When a linear carriage is taken out of its channel, nothing holds the outer row of balls. This part keeps them in, and must not touch the channel when the carriage runs.

Datum: the carriage's middle; y along the row, x outward.
- Balls of 6 mm, centres at x 30, over 73 mm.
- Behind them the channel has a slot 1.4 mm wide with its floor at x 34.3.
- A plastic cap at each end has its outer face at y ±50.7. Across that face runs a slot 1 mm wide and 2.3 deep, from x 26.8 outward. At its inner end it opens into a hollow 4.9 mm deep, behind a wall whose inner side is at x 27.9.
- A flat plate later covers each cap's face.
- It is fitted by hand over the loaded balls, without tools or screws.

2,000 are needed yearly.

Only 1.4 mm is free behind the balls, so a wire is the natural form: 0.8 mm spring steel, bent in one plane.

The long run lies at x 33.5. The balls reach x 33.0 and the wire starts at 33.1. The wire can itself slide out 0.2 mm before its hooks meet the wall, so the balls can move out by 0.3 mm. If the carriage lies on that side, their weight bows the wire by some 0.4 mm more at the middle; a ball slips past only at well over 1 mm. In the channel's slot the wire has 0.4 mm behind it and 0.3 on each side. The caps let it shift 0.2 mm outward and 0.1 sideways, which still leaves 0.2 all round.

At both ends it turns in along the cap's slot and back in a hook 3.2 mm long, which reaches 1.35 mm past the slot's floor behind the wall. To fit it, one end is pushed in by about 0.9 mm, until its bend meets the wall, and the other hook is sprung over the last half millimetre. In place it is 101.3 mm long between cover plates 101.4 apart, so it cannot unhook.

CAD program (CadQuery, mm):

```python
"""Ball retainer. Keeps a row of balls on the carriage when it is out of the channel; it hooks into both caps, and the seal plates shut it in."""

import cadquery as cq

WIRE_D, WIRE_X, WIRE_R, HOOK_X, HOOK_L = 0.8, 33.5, 1.6, 27.3, 3.2
BODY_L = 73
CAP_T = 14.2
SPOOL_PLAY = 0.05
RETAINER_HALF = BODY_L / 2 + CAP_T - WIRE_D / 2 - SPOOL_PLAY

y = RETAINER_HALF
path = (
    cq.Workplane("XY")
    .moveTo(HOOK_X, HOOK_L - y)
    .lineTo(HOOK_X, WIRE_R - y)
    .tangentArcPoint((WIRE_R, -WIRE_R))
    .lineTo(WIRE_X - WIRE_R, -y)
    .tangentArcPoint((WIRE_R, WIRE_R))
    .lineTo(WIRE_X, y - WIRE_R)
    .tangentArcPoint((-WIRE_R, WIRE_R))
    .lineTo(HOOK_X + WIRE_R, y)
    .tangentArcPoint((-WIRE_R, -WIRE_R))
    .lineTo(HOOK_X, y - HOOK_L)
)
wire = cq.Workplane("XZ", origin=(HOOK_X, HOOK_L - y, 0)).circle(WIRE_D / 2).sweep(path)

result = wire
```
